A shell in two halves keeps spray and dirt off the motor mount at the end of a drone's arm. Take the motor's axis as x = 0 and the arm tube's axis as zero height, with the arm coming from -x. This half covers one side. The mount runs from x = -126 to 30, is 80 mm wide and reaches 30 mm up and 39 mm down. It has an M4 thread in its side at x = -32, height 26. The motor's 148 mm ring spins from height 45 upward. A controller 76 mm wide stands on the mount from x = -128 to -77. The tube is 50 mm across. A bracket for the spray stalk hangs below, within 21 mm of the motor's axis each way along the arm and up to 15.5 mm to the side, and an 8 mm hose and a 4.8 mm cable leave below at x = 56. Rotor wash, knocks and spray mix act on it. The need is 1,600 a year.

The guard carries no load but gets knocked and soaked in chemicals. Polypropylene bends without cracking and stands spray mix, and 1,600 a year pays for an injection mould. The wall is 2 mm.

The halves meet in the plane through arm and motor axis, so each pulls straight out sideways, with 1° of draft. The shape is half a bowl of 91 mm radius round the motor's foot, with a narrower neck along the mount and a raised cuff over its inner end.

The rim ends at height 42, 3 mm below the spinning ring. Openings clear the controller, the tube and the stalk's bracket. Hose and cable leave by a 22 mm hole in the floor, of which each half has one side.

One M4 screw holds the half. Its head sits at the bottom of a drafted well, on 2.5 mm of plastic against the mount's side.

The part in FreeCAD (millimetres):

```python
"""Pod guard left."""

import math
import FreeCAD as App
import Part
from FreeCAD import Vector

DRAFT = 1
CLEAR = {3: 3.4, 4: 4.5, 5: 5.5, 6: 6.6, 8: 9}
TUBE_D = 50
CLAMP_W = 80
GUARD_WALL, GUARD_SCREW = 2, (-32, 26)
GUARD_PROFILE = [(70, -42), (87, -14), (91, 24), (79, 42)]
GUARD_NECK, GUARD_NECK_Y = [(-134, 34), (-134, -20), (-130, -47), (-103, -47), (-98, -42), (-40, -42), (-40, 34)], 46
GUARD_CUFF = [(-131, 30), (-131, -13), (-111, -13), (-104, 30)]     # raised over the clamp
HOSE_HOLE_X = 56
UP = (0, 0, 1)


def inset(points, by):
    """An anticlockwise outline with its sides moved inward, all alike or each by its own amount."""
    by = by if isinstance(by, list) else [by] * len(points)
    sides = []
    for (x0, y0), (x1, y1), d in zip(points, points[1:] + points[:1], by):
        length = math.hypot(x1 - x0, y1 - y0)
        a, b = (y0 - y1) / length, (x1 - x0) / length
        sides.append((a, b, a * x0 + b * y0 + d))
    return [((c * e - b * f) / (a * e - b * d), (a * f - c * d) / (a * e - b * d)) for (a, b, c), (d, e, f) in zip(sides[-1:] + sides, sides)]


def outline(points, y=0):
    """A closed wire through (x, z) at the given y."""
    return Part.makePolygon([Vector(x, y, z) for x, z in points + points[:1]])


def turned(profile):
    """Half a solid of revolution about z, toward +y, through (radius, z)."""
    return Part.Face(outline(profile)).revolve(Vector(0, 0, 0), Vector(0, 0, 1), 180)


def tapered(points, length):
    """A drafted block from the XZ plane toward +y through (x, z)."""
    end = inset(points, length * math.tan(math.radians(DRAFT)))
    return Part.makeLoft([outline(points), outline(end, length)], True, True)


def across(points):
    """A block along x, over the whole guard, through (y, z)."""
    wire = Part.makePolygon([Vector(-150, y, z) for y, z in points + points[:1]])
    return Part.Face(wire).extrude(Vector(300, 0, 0))


def post(at, along, d, length, draft=0):
    end = d / 2 - length * math.tan(math.radians(draft))
    if draft:
        return Part.makeCone(d / 2, end, length, Vector(*at), Vector(*along))
    return Part.makeCylinder(d / 2, length, Vector(*at), Vector(*along))


def guard_body(wall):
    """The half of the guard toward +y, or the room in it."""
    lean = math.tan(math.radians(DRAFT))
    body = turned(inset([(0, -60), (59, -60), *GUARD_PROFILE[1:3], (73, 51), (0, 51)], [0, wall, wall, wall, 0, 0]))
    floor = GUARD_PROFILE[0][1] + wall
    body = body.cut(across([(0, -70), (100, -70), (100, floor + 100 * lean), (0, floor)]))

    neck = tapered(inset(GUARD_NECK, wall), GUARD_NECK_Y - wall)
    # the neck's outer side slopes inward below, 2 down for 1 in
    edge = GUARD_NECK_Y - wall * math.sqrt(5) / 2       # at z = -14
    neck = neck.cut(across([(edge - 25, -64), (100, -64), (100, 36), (edge + 25, 36)]))

    cuff = tapered(inset(GUARD_CUFF, wall), GUARD_NECK_Y + 2 - wall)
    return body.fuse(neck).removeSplitter().fuse(cuff).removeSplitter()


def guard_openings():
    """For motor, controller, tube, the stalk's bracket, hose and cable."""
    lean = math.tan(math.radians(DRAFT))
    return [
        across([(0, GUARD_PROFILE[3][1]), (100, GUARD_PROFILE[3][1] - 100 * lean), (100, 70), (0, 70)]),
        tapered([(-130, 28), (-60, 28), (-60, 60), (-130, 60)], 39),
        tapered([(-24, -50), (24, -50), (24, -35), (-24, -35)], 18),
        post((-140, 0, 0), (1, 0, 0), TUBE_D + 0.6, 12),
        post((HOSE_HOLE_X, 0, -50), UP, 22, 14),
    ]


def guard_well():
    return post((GUARD_SCREW[0], CLAMP_W / 2 + 2.5, GUARD_SCREW[1]), (0, 1, 0), 8.5, 60, -DRAFT)


room = guard_body(GUARD_WALL).cut(post((GUARD_SCREW[0], CLAMP_W / 2, GUARD_SCREW[1]), (0, 1, 0), 12.5, 60, -DRAFT))
guard = guard_body(0).cut(room)
for opening in [*guard_openings(), guard_well(), post((GUARD_SCREW[0], 30, GUARD_SCREW[1]), (0, 1, 0), CLEAR[4], 20)]:
    guard = guard.cut(opening)

result = guard.removeSplitter()
Part.show(result)
```
